The floor of a slim wall cabinet for a mercury instrument. It also stores a small transit plug.

Datum: x from the cabinet's middle, height from its foot, depth from the room's wall.

- The side walls have corner rebates 12 high, whose faces stand at x ±69; above them the inner faces stand at x ±63.
- A 6 mm thick back panel comes down to height 6. Its 1 × 15 pins enter at x ±30, height 9.
- A door closes against the front at depth 28.
- A glass bulb hangs with its foot at height 13.
- The plug stands upright at x 59, depth 12. Its tip is wound with wool, 3 mm across at the end and 4 mm ten millimetres up. It must stay put when the door is opened.
- No opening may let dust or spilt mercury through.
- Somebody may pull down on the floor with 100 N.
- 300 a year; it must look like the cabinet's walls.

I make the floor from the same mahogany strip as the cabinet's walls: 12 thick, 28 deep and 138 long, with the grain running across the cabinet. It is sawn, routed, drilled in a jig and varnished. It fills the sides' corner rebates and stops 1 mm under the bulb.

A 6 × 6 rebate along the upper rear edge takes the back panel. The two pins get 0.8 mm pilots, 9 deep.

A pull of 100 N at mid-span, counting only the 22 mm that keeps its full thickness, gives 100 × 126 / 4 / 528 = 6.0 MPa, little for this wood. Glue to the back and sides holds the floor up.

The plug gets a blind hole, 3.3 mm across and 8 deep. The wool's 3 mm end enters freely and its taper then binds, so the plug stands without a clip. Four millimetres of wood remain beneath, and the floor stays closed.

CAD program (FreeCAD, mm):

```python
"""Case bottom. Here x is the height from the cabinet's foot, y runs along the grain, opposite to the cabinet's x, and z is the depth from the room's wall."""

import FreeCAD as App
import Part
from FreeCAD import Vector

WIDTH = 150
WALL, CASE_DEPTH, REBATE = 12, 28, 6  # rebated corners and back
END_LENGTH = WIDTH - 2 * (WALL - REBATE)
BACK_T = 6
END_PINS = (-30, 30)
PIN_PILOT = 0.8
PIN_DEPTH = 9
PIN_INSET = WALL - REBATE / 2
STOW_X, STOW_OUT, STOW_D, STOW_DEPTH = 59, 12, 3.3, 8  # between journeys the transit plug stands in a blind hole behind the door's frame


def case_wall(length, pins):
    wall = Part.makeBox(WALL, length, CASE_DEPTH, Vector(0, -length / 2, 0))
    rebate = Part.makeBox(REBATE, length, BACK_T, Vector(WALL - REBATE, -length / 2, 0))
    pilots = [
        Part.makeCylinder(PIN_PILOT / 2, PIN_DEPTH, Vector(PIN_INSET, y, BACK_T))
        for y in pins
    ]
    return wall.cut(rebate).cut(pilots)


stow_hole = Part.makeCylinder(
    STOW_D / 2, STOW_DEPTH, Vector(WALL, -STOW_X, STOW_OUT), Vector(-1, 0, 0)
)
bottom = case_wall(END_LENGTH, END_PINS).cut(stow_hole)

result = bottom
Part.show(result)
```
